Leads for a robot arm pass up through its hollow waist, which is full of grease. Something must keep the two apart, and it turns with the upper part. Heights are from the underside of the reducer's carrier, upward.

- Carrier: bore 80 mm from 3 to 74 mm; four M6 threads on a 94 mm circle in its underside.
- Turntable: bore 80 mm from 189 to 208 mm, open above.
- Between these, a gear and sleeve with an 84 mm bore spin round it at up to 690 rpm.
- Contents: one 40 mm conduit and leads of 15, 13, 7 and 7 mm, with rubber edge bushes 2 mm thick at both ends.
- It goes in and comes out from below, with the reducer in place.
- No grease may pass at either bore.
- 200 a year.

The bundle needs about 66 mm inside the edge bushes, and the spinning bore leaves 84 mm outside. A 70 mm bore and a 79.9 mm outside fit between, with 2 mm of air to the gear. The wall is then 4.95 mm, far more than leads ask of S235.

It is turned from hollow bar, whose bore stays as supplied because only cables and bushes touch it.

Two grooves, 4 mm wide and 2.4 mm deep, hold 3 mm O-rings, one in each 80 mm bore. The gap there is 2.45 mm, so the cord is squeezed by 18 %. Under a groove 2.55 mm of wall remains. The tip tapers by 1 mm over 3 mm to lead into the upper bore.

A flange, 108 by 8 mm, takes the four M6 screws from below. The tube ends 4 mm above the turntable's bore.

CAD program (FreeCAD, mm):

```python
"""Cable tube."""

from math import cos, radians, sin

import FreeCAD as App
import Part
from FreeCAD import Vector

CLEAR = {3: 3.4, 4: 4.5, 5: 5.5, 6: 6.6, 8: 9, 10: 11, 12: 13.5, 16: 17.5}
WAIST_SEAL_Z = 160
TUBE_D = 80
TUBE_BORE = 70
TUBE_TOP = 372
TUBE_FLANGE = (108, 8)
TUBE_PCD = 94


def polar(r, angle, centre=(0, 0)):
    return centre[0] + r * cos(radians(angle)), centre[1] + r * sin(radians(angle))


J1_BACK = WAIST_SEAL_Z


def circle_of(pcd, count, start=None, centre=(0, 0)):
    """Evenly spaced points, by default straddling the x axis."""
    return [polar(pcd / 2, (180 / count if start is None else start) + 360 * k / count, centre) for k in range(count)]


def on_z(points, z):
    return [Vector(x, y, z) for x, y in points]


TUBE_L, TUBE_R = TUBE_TOP - J1_BACK, (TUBE_D - 0.1) / 2
TUBE_GROOVES, TUBE_GROOVE = (TUBE_L - 15, 20), (4, 2.4)  # where they begin, in the turntable and in the carrier; width, depth
TUBE_HOLES = on_z(circle_of(TUBE_PCD, 4), -TUBE_FLANGE[1] - 1)

r, inner, (flange, t), (width, depth) = TUBE_R, TUBE_BORE / 2, TUBE_FLANGE, TUBE_GROOVE

tube = Part.makeCylinder(flange / 2, t, Vector(0, 0, -t))
tube = tube.fuse([
    Part.makeCylinder(r, TUBE_L - 3),
    Part.makeCone(r, r - 1, 3, Vector(0, 0, TUBE_L - 3)),
]).removeSplitter()
tube = tube.cut(Part.makeCylinder(inner, TUBE_L + t + 2, Vector(0, 0, -t - 1)))

for z in TUBE_GROOVES:
    base = Vector(0, 0, z)
    groove = Part.makeCylinder(r + 1, width, base).cut(Part.makeCylinder(r - depth, width, base))
    tube = tube.cut(groove)

for p in TUBE_HOLES:
    tube = tube.cut(Part.makeCylinder(CLEAR[6] / 2, t + 2, p))

result = tube
Part.show(result)
```
